- Stands a servo on a base plate and holds it against 11.8 N·m about the servo's shaft, which runs level, together with a 79 N push across at the shaft, 56.5 above the servo's underside.
- Datum: middle of the servo's underside; "along" follows the shaft, "across" is square to it.
- Servo: 62 mm along, 43 mm across. Each end face has M3 threads 3.2 above the underside, 17.7 to either side.
- Each end face also has a raised panel, 27.6 wide and 1.6 proud, starting 6.5 above the underside.
- Base plate: M3 screws on a 22 mm circle at 45 degree spacing round a 15 mm opening, and four on a 40 mm circle, on the diagonals. Heads 2.4 high may lie under the servo.
- Dry classrooms; bare hands. 1,000 a year.

A U of 2.5 mm stainless 304, cut by laser and bent twice, needs no special tool and no paint. It is 62 mm inside and 43 mm wide, to match the servo.

The servo hangs 6.5 mm above the floor, clear of the 2.5 mm inside bends and the screw heads. The heads cannot be reached with the servo in place, so the foot is bolted down first.

The tabs stand 17 mm high, leaving 3.1 mm of metal above the servo's screw holes. That overlaps the raised panels, so each tab has a notch 28.2 mm wide, with 0.3 mm free on either side and 1.9 mm left beside each hole.

At stall the servo screws see 16 N·m, or 226 N each. The floor sees 11.8 + 79 × 0.064 = 16.9 N·m, half from each tab: 3 × 8,450 / (43 × 2.5²) = 94 MPa, four-fifths of yield in shear, with the outer four screws fitted.

The part in OpenSCAD (millimetres):

```openscad
// Foot. Stands on z = 0, with the middle of the servo's underside at (0, 0, 9); x is along the shaft.

$fn = 96;
eps = 0.01;

SIDE_H = 31;                // half the case along the shaft: the faces that carry the screws
MOUNT_U = 17.7;
MOUNT_PITCH = 35.5;
MOUNT_HOLES = [for (k = [0:2], u = [MOUNT_U, -MOUNT_U]) [u, 17.7 - k * MOUNT_PITCH]];
M3_FREE = 3.4;
SHEET = 2.5;
BEND_R = 2.5;
AXIS_Z = 65.5;              // the shaft above the table
FOOT_W = 43;
TAB_TOP = 17;
TAB_R = 3;
NOTCH_W = 28.2;
NOTCH_FLOOR = 9;
NOTCH_R = 1.5;
BACK_HOLE = 15;
RING_CIRCLE = 22;
OUTER_CIRCLE = 40;


// Places on a circle.
module ring(diameter, count, start = 0) {
    for (k = [0:count - 1])
        rotate(start + k * 360 / count)
            translate([diameter / 2, 0])
                children();
}

// A rectangle standing on y = 0, its two lower corners rounded.
module round_bottom(width, height, r) {
    hull() {
        for (x = [-1, 1])
            translate([x * (width / 2 - r), r])
                circle(r);
        translate([-width / 2, r])
            square([width, height - r]);
    }
}

// A strip bent to a U, its back on z = 0, its legs up.
module bent_u(inside, width, height) {
    rotate([90, 0, 0])
        linear_extrude(width, center = true)
            difference() {
                round_bottom(2 * (inside + SHEET), height, SHEET + BEND_R);
                translate([0, SHEET])
                    round_bottom(2 * inside, height - SHEET + eps, BEND_R);
            }
}

// The foot seen along the shaft: two tabs with a notch between them.
module side_outline() {
    difference() {
        translate([0, TAB_TOP])
            mirror([0, 1])
                round_bottom(FOOT_W, TAB_TOP + eps, TAB_R);
        translate([0, TAB_TOP])
            offset(r = NOTCH_R)
                square([NOTCH_W - 2 * NOTCH_R,
                        2 * (TAB_TOP - NOTCH_FLOOR) - 2 * NOTCH_R], center = true);
        for (i = [4, 5])
            translate([MOUNT_HOLES[i][0], AXIS_Z + MOUNT_HOLES[i][1]])
                circle(d = M3_FREE);
    }
}

difference() {
    intersection() {
        bent_u(SIDE_H, FOOT_W + 2 * eps, TAB_TOP + eps);
        rotate([90, 0, 90])
            linear_extrude(2 * (SIDE_H + SHEET + eps), center = true)
                side_outline();
    }
    translate([0, 0, -eps])
        linear_extrude(SHEET + 2 * eps) {
            circle(d = BACK_HOLE);
            ring(RING_CIRCLE, 8) circle(d = M3_FREE);
            ring(OUTER_CIRCLE, 4, 45) circle(d = M3_FREE);
        }
}
```
